One screw holds the rubber grip of a single-pole power connector to the brass contact inside, and carries the twist of the hand, up to 5 N m. Hire workshops take it out with a plain screwdriver to replace the contact.

Distances are from the connector's axis, along the screw. The contact's surface is at 12 mm, and it is tapped M8 x 1.25 from there to the axis. Next come a stiff ring and the rubber, both with an 8.2 mm hole. The rubber has a round recess, 14 mm wide, with its floor at 21.3 mm and its rim at 25 mm. The head must keep rain out there and not stand above the rim.

The contact can be live at 120 V to earth, and hands touch the head. Each adapter takes five screws; plan for 25,000 a year.

A metal screw would bring the contact's voltage to the surface of the grip. This one is moulded in flame-retardant glass-filled PA6.

At the contact's surface 5 N m is 5,000/12 = 417 N of shear. The thread's root, less the core hole, has about 25 mm², which gives 17 MPa. The 3.2 mm core hole costs some strength, but without it the shank would be a thick lump that sinks and forms voids as it cools.

The shank is 18 mm long. It has 9.5 mm in the contact and ends 2.5 mm short of the last thread, so the head always seats first. The head is 13.5 mm across, to enter the 14 mm recess, and squeezes the rubber floor by 0.8 mm as a seal. At 4.5 mm high it ends flush with the rim. A slot 1.6 mm wide and 2.5 mm deep takes the screwdriver; 4 mm of solid plastic remains between it and the core hole.

The part in CadQuery (millimetres):

```python
"""Retaining screw. Z is 0 at the underside of the head, 20.5 mm from the connector's axis, and points outwards."""

import math

import cadquery as cq

BOSS_TOP = 25
RETAIN_SEAT = 20.5
RETAIN_HEAD_D = 13.5
RETAIN_D = 8
RETAIN_L = 18


def turned(points):
    """A profile of (radius, z) revolved about Z."""
    return cq.Workplane("XZ").polyline(points).close().revolve(360, (0, 0), (0, 1))


def rod(d, start, end, d_end=None):
    return turned([(0, start), (d / 2, start), ((d_end or d) / 2, end), (0, end)])


head, height = RETAIN_HEAD_D / 2, BOSS_TOP - RETAIN_SEAT
screw = turned([
    (0, height),
    (head - 1, height),
    (head, height - 0.8),
    (head, 0),
    (RETAIN_D / 2, 0),
    (RETAIN_D / 2, 0.8 - RETAIN_L),
    (RETAIN_D / 2 - 0.8, -RETAIN_L),
    (0, -RETAIN_L),
])

# driver slot, its walls drafted 2 degrees
draft = 2.5 * math.tan(math.radians(2))
slot = (
    cq.Workplane("XY", origin=(0, 0, height))
    .rect(7, 1.6)
    .workplane(offset=-2.5)
    .rect(7 - 2 * draft, 1.6 - 2 * draft)
    .loft(ruled=True)
)
screw = screw.cut(slot)
screw = screw.cut(rod(3.2, -RETAIN_L, -2, 2.9))  # cored from the tip

result = screw
```
